On a tracked carrier's front wheel, a rubber lip seal keeps grit from each bearing. The wheel and seal turn; we need the still surface under the lips, replaceable without scrapping the axle.

Datum is the outer face of the 6204 bearing's inner ring, with distances going outward:
- the seal is 26 x 47 x 7 and lies from 1 to 8
- the axle, 19.98 in diameter, ends at 19.9
- a yoke leg with an 11 mm hole stands at 20.5
- an O-ring in the axle, 20.7 over its free cord, seals the bore; its groove suits a 20.1 bore

An M10 bolt pulls the leg inward with about 25 kN, and this part must pass that to the inner ring. Wet grit works at the lips all day. The seal is pushed over the part at assembly. Quantity: 600 a year, four per machine.

Grit under a lip cuts soft steel, and water rusts plain hard steel. So I use 420 stainless, turned, hardened to 50 HRC and plunge ground on its 26 mm land; grinding without feed leaves no spiral to pump water inward.

The length is 20.3 mm. That is 0.4 past the axle's end, so the bolt clamps the sleeve and not the axle, and 0.2 short of the leg, so it drops in before the bolt draws everything together.

At each end a 20 degree taper, 1.5 long, lets the lips ride up without folding. With both ends alike it can't go on the wrong way round. The 20.1 mm bore has 0.5 chamfers, which open it to 21.1, enough to pass over the O-ring.

The narrowest end face has about 138 mm², so 25 kN gives 180 MPa, which the hardened steel bears easily.

The part in build123d (millimetres):

```python
"""Idler sleeve. z runs outward along the axle from the middle of the wheel, so the datum, the inner ring's outer face, is at z = 26."""

import math
from functools import cache
from build123d import *

SPAN = 52
B6204 = (20, 47, 14)
WHEEL_SEAL = (26, 47, 7)
SLEEVE_BORE = B6204[0] + 0.1
SLEEVE_LEAD = (1.5, 20)
GAP = 104
YOKE_T = 5
YOKE_W = GAP - 1
IDLER_STACK = YOKE_W - 2 * YOKE_T - 0.4


def break_edges(part, size, *rims):
    """Chamfers the round edges (diameter, z) of a turned piece."""
    round_edges = part.edges().filter_by(GeomType.CIRCLE)
    chamfer([e for e in round_edges for d, z in rims if abs(2 * e.radius - d) < 0.01 and abs(e.arc_center.Z - z) < 0.01], size)


def outline(*corners):
    """A polygon; a corner (x, y, r) is rounded."""
    with BuildSketch() as sketch:
        Polygon(*[c[:2] for c in corners], align=None)
        for x, y, r in (c for c in corners if len(c) > 2):
            fillet(sketch.vertices().sort_by_distance((x, y, 0))[0], r)
    return sketch.sketch


def seal_sleeve(stack, stock=0):
    """The hardened and ground land of a lip seal, with so much grinding stock a side."""
    (lead, degrees), z0, z1, bore = SLEEVE_LEAD, SPAN / 2, stack / 2, SLEEVE_BORE / 2
    slope = math.tan(math.radians(degrees))
    land, mouth, run = WHEEL_SEAL[0] / 2 + stock, WHEEL_SEAL[0] / 2 - lead * slope, lead + stock / slope
    with BuildPart() as part:
        revolve(Plane.XZ * outline((bore, z0), (mouth, z0), (land, z0 + run), (land, z1 - run), (mouth, z1), (bore, z1)), Axis.Z)
        break_edges(part, 0.5, (SLEEVE_BORE, z0), (SLEEVE_BORE, z1))
    return part.part


@cache
def make_idler_sleeve():
    return seal_sleeve(IDLER_STACK)


result = make_idler_sleeve()
```
